In a scissor lift, a hydraulic hose has to cross below the lift cylinder, between two parallel arms. This part holds it there and moves with the arms. The datum is the middle of the frame, on the arms' centre line.

- The arms are tubes 38.1 mm wide and 76.2 mm high, centred 63 mm to each side, with undersides 38.1 mm below the datum.
- The hose passes on the middle line, 110 mm below the datum, along the arms. It is 12 mm thick and sits in a grommet for a 20 mm hole in 3 mm sheet.
- The cylinder's underside comes down to 63 mm below the datum.
- Keep above 128 mm below the datum, where a battery cable runs beneath one of the arms.
- The load is the hose's weight and a light tug at each lift. Yearly need: 300.

The load is small, so the job is mostly reaching round the cylinder. A flat U does it with no bends: two legs up to the arms' undersides and a cross strip with the hose's hole in the middle.

The strip is 32 mm high. Its upper edge is 94 mm below the datum, 31 mm clear of the cylinder at its lowest. Its lower edge is at 126 mm, inside the limit. Around the 20 mm hole that leaves 6 mm of metal above and below.

The legs are 17 mm wide and start 1 mm outside the arms' inner faces, so each one ends under its tube, where it can be welded. All four corners of the U have 14 mm radii, inside and out, which avoids a notch where the hose's tug bends the legs. It is laser cut from 3 mm S235, the thickness that the grommet fits.

The model, in OpenSCAD:

```openscad
// Hose bridge.
// Leads the lift hose under the cylinder, between the lower inner arms.
// The origin is the middle of the hose's hole, 110 mm below the datum, and y points up.

$fn = 96;

SHEET = 3.04;
ARM_H = 76.2;
ARM_W = 38.1;
INNER_Y = 63;
INNER_FACE = INNER_Y - ARM_W / 2;
HOSE_DROP = 16;
EYE_HOLE = 20;
BRIDGE_AT = [700, -110];  // its eye under the lower inner frame
BRIDGE_W = 124;
CORNER_R = 14;
eps = 0.01;

top = -BRIDGE_AT[1] - ARM_H / 2;
inside = INNER_FACE + 1;

// Rectangle from y0 to y1, centred on x, with its two lower corners rounded
module round_bottom(w, y0, y1, r) {
    hull() {
        for (x = [-1, 1])
            translate([x * (w / 2 - r), y0 + r])
                circle(r);
        translate([-w / 2, y0 + r])
            square([w, y1 - y0 - r]);
    }
}

module outline() {
    difference() {
        round_bottom(BRIDGE_W, -HOSE_DROP, top, CORNER_R);
        round_bottom(2 * inside, HOSE_DROP, top + eps, CORNER_R);
        circle(EYE_HOLE / 2);
    }
}

module hose_bridge() {
    linear_extrude(SHEET, center = true)
        outline();
}

hose_bridge();
```
